- The bending wrist of a therapy robot, just behind the rider, must be enclosed so that no finger gets in. Two identical halves do this; design one.
- Datum: where the bend axis crosses the head's axis. The halves meet in the plane square to the bend axis.
- They ride on the head: a steel block of 88 mm radius round the head's axis. Each half has two M4 threads in it, 193 mm ahead, 30° up from the parting plane on either side.
- The fixed wrist case is a drum of 130 mm radius, with faces 55 mm from the parting plane. Its neck, 68 mm high and up to 50 mm to each side, leaves at the rear and swings ±100° relative to the head. On one side a cable guard, 30 mm wide, runs out over the neck, level with the drum's face.
- Behind it the forearm's hood opens toward the wrist. Its rim, of 152 mm radius round the forearm's axis, lies 154 mm behind the datum.
- Along the bend axis: a gearbox reaches 155 mm out on one side; on the other a cable loop of 90 mm radius reaches 170 mm. On the loop's side a belt also runs forward, to a pulley 160 mm ahead that reaches 112 mm from the head's axis.
- A turning ring of 238 mm diameter follows 202 mm ahead.
- Disinfectant, bumps.
- 20 a year.

One shape has to serve both sides, so the dome is sized by the deeper content, the cable loop. Its crown reaches 194 mm from the parting plane and just clears the loop. The drum has 148 mm radius, and a 236 mm collar, blended in by 10 mm, runs forward to 200 mm.

Printed PA12, 3 mm thick, suits the inner lips, which no simple mould would release.

The neck needs an open path. With its half-width it swings to about 115° from straight back, so the drum's wall is cut away over 126° each way, 57 mm high. The wrist case itself fills that opening. A lip overlaps the case's face at 8 mm, and a wiper at each end stands 3 mm off its rim, so a finger can't follow.

Two posts stand on the head block. Their screws sit deep in 8.4 mm counterbores, with no heads at the surface.

On these posts alone, each half could tip about the line through its two screws. A 200 N knock on the side of the dome, 193 mm behind them, makes 39 N m, or 19 for each half if both share it. The posts' feet have a lever of only 6.5 mm, and at their slant two count as one, so each screw would pull with 3 kN. That would be 100 MPa under its head, where PA12 bears about 45. So each half has a tongue inside one side of its collar, 110 mm ahead, that reaches 16 mm under the other half and takes an M4 screw through it, in a brass insert. With the screw's hole on the opposite side, the halves stay identical. The heads of these two screws are the only ones that show, 2 mm high.

Tied, the halves can't tip, as the lines through their posts' screws lie 44 mm to either side of the seam. The knock pushes along the head instead, with 39 / 0.088 / 2 = 220 N at each post. Each tongue's screw takes as much, and 220 × 44 / (193 - 110) = 117 N across, together 250 N. That is 250 / (4 × 3) = 21 MPa on the collar's wall. At the top of a 27 mm post the 220 N make 6 N m, so a rib backs each post. With the wall it is 20 mm deep and 3 mm thick, and bears 6000 / (3 × 20² / 6) = 30 MPa.

At 100° the collar comes within 7 mm of the hood's rim, and would crush a finger there. It can't be narrower, as the pulley inside it reaches 112 mm. So the hood's designer is asked to end the hood 18 mm sooner, 172 mm behind the datum, where it has narrowed to 147 mm radius. At the full 100° that leaves 172 sin 100° + 147 cos 100° - 118 = 26 mm. Until the hood is shortened, the swing must stop at 94°, which leaves 154 sin 94° + 152 cos 94° - 118 = 25 mm.

Disinfectant would soak into printed PA12, which is slightly porous, and stand in the counterbore of each half that opens upward, 26 mm deep. So the surface is vapour-smoothed, and each counterbore is shut with a push-in plug.

The part in FreeCAD (millimetres):

```python
"""Wrist cover, one half. The origin is the brief's datum; X points ahead, and Z out along the bend axis, which lies level in the robot."""

import math
import FreeCAD as App
import Part
from FreeCAD import Vector

WALL, SEAM = 3, 0.5  # the cover's thickness; half the gap between the two halves
BLEND = 10
BALL_R, BALL_HALF, BALL_CROWN, COLLAR_R, COLLAR_END = 148, 138, 56, 118, 200
CLEAR = {3: 3.4, 4: 4.5, 5: 5.5, 6: 6.6, 8: 9, 10: 11, 12: 13.5, 16: 17.5, 20: 22}
FLANGE_GEAR_FLANGE = 176
CASE_R = 130
CASE_HALF = 55
DRUM_SHUT, DRUM_LIP_R, DRUM_SLIT, DRUM_WIPER = 54, 124, 8, 3  # the wrist covers shut the drum so many degrees each way; gaps to the wrist case, too narrow for a finger
BALL_SCREW_AT = 193
BALL_SCREW_ANGLES = (30, 150)
TIE_AT, TIE_TURN, TIE_DEEP, TIE_PLAY, INSERT_D = 110, 4, 10, 0.3, 5.6  # the tongue that ties the halves: its screw lies so many degrees past the seam, in a brass M4 insert that is pressed in hot

O, X, Y, Z = Vector(0, 0, 0), Vector(1, 0, 0), Vector(0, 1, 0), Vector(0, 0, 1)


def between(x=(-3000, 3000), y=(-3000, 3000), z=(-3000, 3000)):
    """The block to which a piece is trimmed."""
    (x0, x1), (y0, y1), (z0, z1) = sorted(x), sorted(y), sorted(z)
    return Part.makeBox(x1 - x0, y1 - y0, z1 - z0, Vector(x0, y0, z0))


def turned(profile, angle=360):
    """A round body about Z through corners (radius, z)."""
    points = [Vector(r, 0, z) for r, z in profile]
    return Part.Face(Part.makePolygon(points + points[:1])).revolve(O, Z, angle)


def disc(d, z0, z1):
    return Part.makeCylinder(d / 2, abs(z1 - z0), Vector(0, 0, min(z0, z1)))


def square(x0, x1, y0, y1):
    return [(x0, y0), (x1, y0), (x1, y1), (x0, y1)]


def placed(shape, at):
    return shape.transformed(at.toMatrix())


def radial(x, r, angle):
    """A place on the collar, with its z pointing out from the collar's axis."""
    return App.Placement(O, App.Rotation(X, angle)) * App.Placement(Vector(x, r, 0), App.Rotation(X, -90))


def ball_body(less):
    r, top = BALL_R - less, BALL_HALF + BALL_CROWN - less
    drop = top - (BALL_HALF - less / 3)
    crown_r = (r ** 2 + drop ** 2) / (2 * drop)
    crown_z = top - crown_r  # the centre of the crown's arc, on the axis
    round_r = 14 - less
    round_x = r - round_r
    round_z = crown_z + math.sqrt((crown_r - round_r) ** 2 - round_x ** 2)
    turn = math.atan2(round_z - crown_z, round_x)  # where the crown meets the rounded corner

    def on_crown(a):
        return Vector(crown_r * math.cos(a), 0, crown_z + crown_r * math.sin(a))

    foot, rim = Vector(r, 0, -BALL_HALF), Vector(r, 0, round_z)
    axis_top, axis_foot = Vector(0, 0, top), Vector(0, 0, -BALL_HALF)
    middle = Vector(round_x + round_r * math.cos(turn / 2), 0, round_z + round_r * math.sin(turn / 2))
    profile = Part.Wire([
        Part.LineSegment(axis_top, axis_foot).toShape(),
        Part.LineSegment(axis_foot, foot).toShape(),
        Part.LineSegment(foot, rim).toShape(),
        Part.Arc(rim, middle, on_crown(turn)).toShape(),
        Part.Arc(on_crown(turn), on_crown((turn + math.pi / 2) / 2), axis_top).toShape(),
    ])
    ball = Part.Face(profile).revolve(O, Z, 360)
    # The collar's seam edge lies at +Y, clear of the ball's.
    collar_r = COLLAR_R - less
    collar = Part.makeCylinder(collar_r, COLLAR_END + less, O, X).rotated(O, X, -90)
    ball = ball.fuse(collar)
    # the edges where the collar leaves the ball
    neck = [e for e in ball.Edges
            if all(v.X < COLLAR_END - 1 and abs(math.hypot(v.Y, v.Z) - collar_r) < 0.01 for v in e.Vertexes)]
    return ball.makeFillet(BLEND + less, neck)


BALL_SCREWS = [radial(BALL_SCREW_AT, FLANGE_GEAR_FLANGE / 2, a) for a in BALL_SCREW_ANGLES]
TIES = [radial(TIE_AT, COLLAR_R, a) for a in (-TIE_TURN, 180 - TIE_TURN)]  # the insert in this half's tongue, and the hole over the other half's


def arc(corners):
    return turned(corners, 360 - 2 * DRUM_SHUT).rotated(O, Z, DRUM_SHUT)


def sector(r0, r1, long, start, end):
    body = turned(square(r0, r1, TIE_AT - long / 2, TIE_AT + long / 2), end - start)
    return placed(body, App.Placement(O, App.Rotation(Y, 90) * App.Rotation(Z, 90 + start)))


half = ball_body(0).common(between(z=(SEAM, 3000)))
half = half.cut(ball_body(WALL))

# Only the way of the wrist's neck is open: a lip lies over the wrist case's face, and a wiper stands before its rim at each end.
lip = CASE_HALF + DRUM_SLIT
half = half.cut(arc(square(CASE_R, BALL_R + 1, 0, CASE_HALF + 2)))
added = [arc(square(DRUM_LIP_R, BALL_R - 1, lip, lip + WALL))]
added += [between((CASE_R + DRUM_WIPER, BALL_R - 1), (0, -s * WALL), (SEAM, lip + WALL)).rotated(O, Z, s * DRUM_SHUT) for s in (1, -1)]

tall = COLLAR_R - FLANGE_GEAR_FLANGE / 2
added += [placed(disc(13, 0.2, tall - 1), at) for at in BALL_SCREWS]
added += [placed(between((-40, -5), (-WALL / 2, WALL / 2), (10, tall - 2)), at) for at in BALL_SCREWS]  # a rib behind each post

# Inside the collar a tongue grows from a thicker root, and reaches under the other half.
inner = COLLAR_R - WALL
added += [sector(inner - TIE_DEEP - 1, inner + 2, 18, 0.5, 10), sector(inner - TIE_DEEP, inner - TIE_PLAY, 16, -2 * TIE_TURN, 5)]
half = half.multiFuse(added).removeSplitter()
half = half.cut([placed(disc(INSERT_D, -16, 0), TIES[0]), placed(disc(CLEAR[4], -WALL - 1, 1), TIES[1])])

# A push-in plug shuts each counterbore.
bore = turned([(0, 0), (CLEAR[4] / 2, 0), (CLEAR[4] / 2, 4), (4.2, 4), (4.2, tall + 1), (0, tall + 1)])
half = half.cut([placed(bore, at) for at in BALL_SCREWS])

result = half
Part.show(result)
```
